A rocker that shares one side of a delivery robot between a hub motor and a castor. Datum: middle plane x 0, wheel's axis y 0, floor z 0.

- Pivot: 16 mm pin at y 68, z 150, in two flanged bushes, 18 outside, 12 long, flange 1; 34.2 between post and pin head.
- Axle at z 82.5: 17 across, 14 over level flats. A plate clamps it from below, M6 at y ±15.
- Castor: M10 stem, 15 long, at y 158; head's top at z 100. Its wheel sweeps 58 round the stem.
- Spring, 20 bore, 20 N: stands at y 0, z 146.
- Rubber stop, 28 across, fixed 44 below the pivot: ends travel at 9 degrees castor down and 7 up.
- Hub begins at x 17.5.
- Tyre, x 43.5: 440 N up, 310 sideways at the floor; 12 N m drive.
- 4,000 a year, for both sides.

Five interfaces at different heights would waste most of a milled block, so I cast it: A356 in a permanent mould, parted in the middle plane. Both faces are alike, and one casting serves left and right.

The body is 30 mm wide, with a 6 mm web and 7 mm rims. The boss is 32 mm long and leaves room for both flanges with 0.2 mm of float. Past the pivot the underside steps up to z 100, above the castor's sweep.

An arch under the pivot surrounds the rubber stop. Its flanks lean so that they meet it at 9 and 7 degrees. 440 N x 68 mm bends the section above it to about 4 MPa. Twist is the harder load: 440 N x 43.5 mm + 310 N x 150 mm = 66 N m about the pivot, so no pocket comes within 30 mm of it.

Seats and boss ends carry 1.5 mm of stock for milling. The axle's notch is 17.2 wide, and leaves the lower flat 0.5 mm proud, so the clamp bears on the axle and not on the casting. A cast spigot centres the spring.

CAD program (CadQuery, mm):

```python
"""Wheel carrier. A rocker: it shares its side's load between tyre and leading castor, so grip grows with the payload, and the whole weight holds the robot upright."""

import math
import cadquery as cq

HALF_D = 245
CASTOR_PLATE_Z = (100, 104)
WHEEL_R = 82.5
CARRIER_W = 30
CARRIER_WEB = 6
CARRIER_RIM = 7
CARRIER_Y, CARRIER_Z, CARRIER_NOSE, CARRIER_STOCK, CAST_DRAFT = (-25, 180), (76, 168), 124, 1.5, 2
PIVOT_Y, PIVOT_Z, LEAD_CASTOR_Y = 68, 150, 158  # so high a pivot that braking loads the leading castors and doesn't pitch the tower
ROCK = (-9, 7)  # degrees, castor down and up: the crest and the foot of an 8 degree ramp, or a 20 mm step
PIVOT_BUSH = (16, 18, 12, 24)
PIVOT_BOSS = (30, 32)
PEG_DROP = 44
BUFFER_D = 28
CLAMP_SCREWS = 30
SPRING_Z, SPRING_SPIGOT = 146, (18, 10)
HUB_BEARING = (17, 35, 10, 22.8, 28)  # 6003: bore, outside, width, inner ring outside, outer ring inside
AXLE_FLATS = 14
SIDES = (-1, 1)


def thread_depth(thread):
    return 2.5 * thread


NOTCH_W, NOTCH_TOP = HUB_BEARING[0] + 0.2, WHEEL_R + AXLE_FLATS / 2


def carrier_casting():
    """A web with a rim, parted in its middle plane, with stock under both seats and on the boss. The flanks of its arch meet the bump stop."""
    (y0, y1), (low, top), seat, rim, half = CARRIER_Y, CARRIER_Z, CASTOR_H, CARRIER_RIM, CARRIER_W / 2
    arch = []
    for s, angle in zip((1, -1), ROCK):
        c, n = math.cos(math.radians(-angle)), math.sin(math.radians(-angle))
        for drop in (2 * PEG_DROP, PEG_DROP - BUFFER_D / 2 - 2)[::s]:
            y, z = s * BUFFER_D / 2, -drop
            arch.append((PIVOT_Y + y * c - z * n, PIVOT_Z + y * n + z * c))
    points = [(y0, low - CARRIER_STOCK), (PIVOT_Y, low - CARRIER_STOCK), (PIVOT_Y, seat - CARRIER_STOCK), (y1, seat - CARRIER_STOCK), (y1, CARRIER_NOSE),
              (PIVOT_Y + 10, top), (PIVOT_Y - 10, top), (PIVOT_Y - 32, SPRING_Z), (y0, SPRING_Z)]
    outline = (
        cq.Sketch()
        .polygon(points + points[:1])
        .polygon(arch + arch[:1], mode="s")
        .vertices(cq.selectors.BoxSelector((y0 - 1, seat, -1), (y1 + 1, top + 1, 1)))
        .fillet(10)
        .reset()
        .vertices(cq.selectors.BoxSelector((y0 - 1, 0, -1), (y1 + 1, seat, 1)))
        .fillet(3)
        .reset()
    )

    pockets = cq.Sketch()
    for a, b, za, zb in ((y0 + rim, PIVOT_Y - 30, SPRING_Z - rim, SPRING_Z - rim), (PIVOT_Y + 30, LEAD_CASTOR_Y - 16, PIVOT_Z, CARRIER_NOSE + 8)):
        floor = seat + (rim if a > PIVOT_Y else 0)
        pockets = pockets.polygon([(a, floor), (b, floor), (b, zb), (a, za), (a, floor)])
    pockets = pockets.vertices().fillet(7).reset()

    pocket_cut = cq.Workplane("YZ", origin=(half, 0, 0)).placeSketch(pockets).extrude(CARRIER_WEB / 2 - half, taper=CAST_DRAFT + 1)
    boss = (
        cq.Workplane("YZ", origin=(half, PIVOT_Y, PIVOT_Z))
        .circle(PIVOT_BOSS[0] / 2)
        .extrude(PIVOT_BOSS[1] / 2 + CARRIER_STOCK - half, taper=10)
    )
    spigot = cq.Workplane("XY", origin=(0, 0, SPRING_Z - 1)).circle(SPRING_SPIGOT[0] / 2).extrude(SPRING_SPIGOT[1], taper=8)

    return (
        cq.Workplane("YZ")
        .placeSketch(outline)
        .extrude(half, taper=CAST_DRAFT)
        .cut(pocket_cut)
        .edges()
        .filter(lambda e: abs(e.Center().x - CARRIER_WEB / 2) < 0.1)
        .fillet(3)
        .union(boss)
        .edges(cq.selectors.NearestToPointSelector((half, PIVOT_Y, PIVOT_Z)))
        .fillet(1.5)
        .mirror("YZ", union=True)
        .union(spigot)
    )


CASTOR_H = CASTOR_PLATE_Z[0]  # height from the floor to the head's top
CASTOR_STEM = 10  # stem diameter
CASTOR_STEML = 15  # stem length above the head

low = CARRIER_Z[0]
carrier = carrier_casting()
for z, side in ((low, -1), (CASTOR_H, 1)):  # both seats are milled
    carrier = carrier.cut(
        cq.Workplane("XY")
        .box(2 * CARRIER_W, HALF_D, 2 * CARRIER_STOCK)
        .translate((0, PIVOT_Y + side * HALF_D / 2, z - CARRIER_STOCK))
    )
for s in SIDES:
    end = cq.Workplane(cq.Plane(origin=(s * PIVOT_BOSS[1] / 2, PIVOT_Y, PIVOT_Z), xDir=(0, 1, 0), normal=(s, 0, 0)))
    carrier = (
        carrier.cut(end.circle(PIVOT_BOSS[0] / 2).extrude(CARRIER_STOCK))
        .copyWorkplane(end)
        .pushPoints([(0, 0)])
        .cskHole(PIVOT_BUSH[1], PIVOT_BUSH[1] + 1, 90, depth=PIVOT_BOSS[1] / 2)
    )

# seat of the axle's flats
notch = cq.Workplane("XY").box(CARRIER_W, NOTCH_W, AXLE_FLATS).translate((0, 0, NOTCH_TOP - AXLE_FLATS / 2))
clamp_holes = (
    cq.Workplane("XY", origin=(0, 0, low))
    .pushPoints([(0, s * CLAMP_SCREWS / 2) for s in SIDES])
    .circle(6 / 2)
    .extrude(thread_depth(6))
)
stem_hole = cq.Workplane("XY", origin=(0, LEAD_CASTOR_Y, CASTOR_H)).circle(CASTOR_STEM / 2).extrude(CASTOR_STEML + 3)

result = carrier.cut(notch).cut(clamp_holes).cut(stem_hole)
```
